We need the piece that ties the two long beams of a floor track together, 1,000 a year. Take the middle of its top face as datum. The beams' inner faces are 100 mm to each side; the beams are 120 high, and their tops are level with the datum.

A cover support with a 60 × 120 foot, 120 across the track, stands on top in the middle, held by two M8 screws 42 to each side. Someone may step on the cover's edge: 1,000 N down, 202 from the middle. On one member in each track a switch plate also sits on top, held by two M6 screws 80 towards the rear beam, 14 either side of the centre line along the track. Indoors, with chips and some oil. All five in a track should be the same piece.

The member fills the 200 mm between the beams, so it is sawn square from 80 × 120 box section in S235, which welds straight to them. Its height matches theirs, and its top comes out level without machining.

The screws set the wall. Under a step the support tips about its edge, 60 from the middle, and the far screw pulls up 1,000 × 142 / 102 = 1.4 kN, and tightening loads its thread far more. A 10 mm wall gives that M8 ten millimetres of thread, tapped straight through, so no nuts are needed inside a closed section.

The M6 holes for the switch plate are there twice, 80 to each side. Every member can then take the switch, and it doesn't matter which end meets which beam. All six holes lie in the top face and are drilled in one jig before welding. It is painted with the frame.

The part in build123d (millimetres):

```python
"""Cross member. The origin is the middle of the section, 60 below the middle of its top face; x runs along the track, y toward the rear beam."""

import math
from collections import namedtuple
from functools import cache
from build123d import *

UP = (0, 0, 1)
RIGHT = (1, 0, 0)
FRONT = (0, 1, 0)
LEAD = 0.5
MARK_W = 6
MARK_DEPTH = 4
Thread = namedtuple("Thread", "pitch clear head counterbore key")
METRIC = {
    3: Thread(0.5, 3.4, 5.5, 6.5, 2.5), 4: Thread(0.7, 4.5, 7, 8, 3), 5: Thread(0.8, 5.5, 8.5, 10, 4),
    6: Thread(1, 6.6, 10, 11, 5), 8: Thread(1.25, 9, 13, 15, 6), 10: Thread(1.5, 11, 16, 18, 8),
    12: Thread(1.75, 13.5, 18, 20, 10), 16: Thread(2, 17.5, 24, 26, 14), 18: Thread(1, 19, 24, 26, 14),
}
BEAM_W, BEAM_H, BEAM_WALL, BEAM_R = 80, 120, 6, 10
BEAM_Y = 140
MEMBER_L, MEMBER_WALL, MEMBER_R = 2 * BEAM_Y - BEAM_W, 10, 15  # cross members
SUPPORT_SCREW_Y = 42
SWITCH_Y = 80
SWITCH_SCREW_X = 14
Holes = namedtuple("Holes", "kind size spots way depth sink", defaults=(0,))
Round = namedtuple("Round", "at way d depth cored fit lead", defaults=(0, False, LEAD))
Groove = namedtuple("Groove", "at way d width bore")
Pocket = namedtuple("Pocket", "at way width length depth radius", defaults=(10,))
Mark = namedtuple("Mark", "at way along length depth", defaults=(MARK_DEPTH,))
ABOVE = (Align.CENTER, Align.CENTER, Align.MIN)
ORIGIN = (0, 0, 0)


def facing(at, way):
    return Plane(at, x_dir=FRONT if way[0] else RIGHT, z_dir=way)


def seat(at, way=UP, turn=0):
    return facing(at, way).location * Rot(0, 0, turn)


def spots_on(at, way, points):
    return [tuple(round(v, 4) for v in facing(at, way).from_local_coords(point)) for point in points]


def corners(at, way, width, length):
    return spots_on(at, way, [(u * width / 2, v * length / 2) for u, v in ((1, 1), (-1, 1), (-1, -1), (1, -1))])


def tap_drill(size):
    return round(size - METRIC[size].pitch + 0.01, 1)


def drilled_depth(holes):
    """How deep the drill's full diameter goes."""
    return holes.depth + {"tap": 2.5 * METRIC.get(holes.size, METRIC[4]).pitch, "ream": 2}.get(holes.kind, 0)


def hole_profile(holes):
    r, depth = holes.size / 2, holes.depth
    if holes.kind in ("tap", "ream"):
        core, floor = tap_drill(holes.size) / 2 if holes.kind == "tap" else r, drilled_depth(holes)
        return [(0, 0), (r, 0), *[(r, -depth), (core, -depth)] * (core < r), (core, -floor), (0, -floor - core * math.tan(math.radians(20)))]
    if holes.kind in ("clear", "sunk"):
        r = METRIC[holes.size].clear / 2
    mouth = [(r, 0)]
    if holes.kind == "sunk":
        mouth = [(1.125 * holes.size, 0), (r, r - 1.125 * holes.size)]
    elif holes.sink:
        head = METRIC[holes.size].counterbore / 2
        mouth = [(head, 0), (head, -holes.sink), (r, -holes.sink)]
    return [(0, 0), *mouth, (r, -depth), (0, -depth)]


def round_profile(cut):
    r, lead = cut.d / 2, cut.lead * cut.fit
    return [(0, 0), (r + lead, 0), *[(r, -lead)] * cut.fit, (r, -cut.depth), (0, -cut.depth)]


def outline(points, radius=0):
    """A polygon; radius rounds all its corners, or is a list with one for each."""
    with BuildSketch() as sketch:
        with BuildLine():
            Polyline(*points, close=True)
        make_face()
        radii = radius if isinstance(radius, list) else [radius] * len(points)
        for size in sorted(set(radii) - {0}):
            fillet([sketch.vertices().sort_by_distance((*point, 0))[0] for point, r in zip(points, radii) if r == size], size)
    return sketch.sketch


def oblong(width, length, radius=0, at=(0, 0)):
    return outline([(at[0] + u * width / 2, at[1] + v * length / 2) for u, v in ((1, 1), (-1, 1), (-1, -1), (1, -1))], radius)


def key_slot(width, length, turn=90):
    with BuildSketch() as slot:
        SlotOverall(length, width, rotation=turn)
    return slot.sketch


def revolved(profile, radius=0):
    with BuildPart() as solid:
        revolve(Plane.XZ * outline(profile, radius), Axis.Z)
    return solid.part


def rod(d, length, at=ORIGIN, way=UP, mode=Mode.ADD):
    with Locations(seat(at, way)):
        Cylinder(d / 2, length, align=ABOVE, mode=mode)


def spun(profile, at=ORIGIN, way=UP, radius=0, mode=Mode.ADD):
    add(seat(at, way) * revolved(profile, radius), mode=mode)


def prism(sketch, length, at=ORIGIN, way=UP, mode=Mode.ADD):
    extrude(facing(at, way) * sketch, length, dir=way, mode=mode)


def machine(cuts):
    for cut in cuts:
        if isinstance(cut, Holes):
            drill = revolved(hole_profile(cut))
            with Locations(*[seat(spot, cut.way) for spot in cut.spots]):
                add(drill, mode=Mode.SUBTRACT)
        elif isinstance(cut, Round):
            spun(round_profile(cut), cut.at, cut.way, mode=Mode.SUBTRACT)
        elif isinstance(cut, Groove):
            rod(cut.d, cut.width, cut.at, tuple(-v for v in cut.way), Mode.SUBTRACT)
        elif isinstance(cut, Pocket):
            prism(oblong(cut.width, cut.length, cut.radius), -cut.depth, cut.at, cut.way, Mode.SUBTRACT)
        elif isinstance(cut, Mark):
            extrude(Plane(cut.at, x_dir=cut.along, z_dir=cut.way) * key_slot(MARK_W, cut.length, 0), -cut.depth, dir=cut.way, mode=Mode.SUBTRACT)
        else:
            extrude(facing(cut.at, cut.way) * oblong(cut.width, cut.length, cut.radius), 7, both=True, mode=Mode.SUBTRACT)


CROSS_MEMBER_CUTS = [
    Holes("tap through", 8, [(0, y, BEAM_H / 2) for y in (-SUPPORT_SCREW_Y, SUPPORT_SCREW_Y)], UP, MEMBER_WALL),
    Holes("tap through", 6, corners((0, 0, BEAM_H / 2), UP, 2 * SWITCH_SCREW_X, 2 * SWITCH_Y), UP, MEMBER_WALL),
]


def box_section(length, at, way, cuts=(), wall=BEAM_WALL, radius=BEAM_R):
    with BuildPart() as section:
        prism(oblong(BEAM_W, BEAM_H, radius), length, at, way)
        prism(oblong(BEAM_W - 2 * wall, BEAM_H - 2 * wall, radius - wall), length, at, way, Mode.SUBTRACT)
        machine(cuts)
    return section.part


@cache
def make_cross_member():
    return box_section(MEMBER_L, (0, -MEMBER_L / 2, 0), FRONT, CROSS_MEMBER_CUTS, MEMBER_WALL, MEMBER_R)


result = make_cross_member()
```
